A 1 kg lithium battery, 84 mm fore and aft, 135 across and 42 high, lies on the drone's front deck. A 20 mm strap runs fore and aft over it and down close to its front and rear faces, through slots in the deck. The deck is a 2 mm metal plate with a window of 56 x 64 mm under the battery's middle. Towards the left and right ends of the pack, from 52 mm off its middle, screw heads stand 1.7 mm high on the deck beneath it. Something is needed between the two that keeps the soft pack off the window's edges, damps vibration and stops it sliding under the strap. In a hard climb, without payload and with little fuel, the battery weighs 2.9 times as much. One per drone, 50 a year.

Foam does all three jobs: it gives under the pack, grips it, and spreads its weight. I use a 5 mm sheet, 80 x 96 mm, stuck to the deck with double-sided tape.

In the battery's short direction the pad stops 2 mm inside each face, so the strap runs down past it and cannot pinch or lift its edge. The other way it reaches well beyond the window on both sides, and stops 4 mm short of the screw heads. Some 4,100 mm² then rest on metal. The battery's 28 N in a hard climb and some 60 N from the strap, if it is drawn to 30 N at each face, make 21 kPa. The foam must be a closed-cell one that takes at least 35 kPa at a quarter squeeze: then it stays springy, and keeps the pack 2 mm above the screw heads. It bridges the window without a hole of its own, which keeps the plate's edges away from the pack.

The outline is cut by laser, with 5 mm corners that are slow to peel. The foam must therefore be free of chlorine: neoprene and PVC give off hydrogen chloride under the beam. For 50 a year a cutting die is not worth making.

The model, in FreeCAD:

```python
"""Battery pad."""

import FreeCAD as App
import Part
from FreeCAD import Vector

BATTERY = (84, 135, 42)
BATTERY_PAD = 5

pad = Part.makeBox(BATTERY[0] - 4, 96, BATTERY_PAD, Vector(2 - BATTERY[0] / 2, -48, 0))
corners = [e for e in pad.Edges if abs(e.CenterOfMass.z - BATTERY_PAD / 2) < 1e-6]
pad = pad.makeFillet(5, corners)

result = pad
Part.show(result)
```
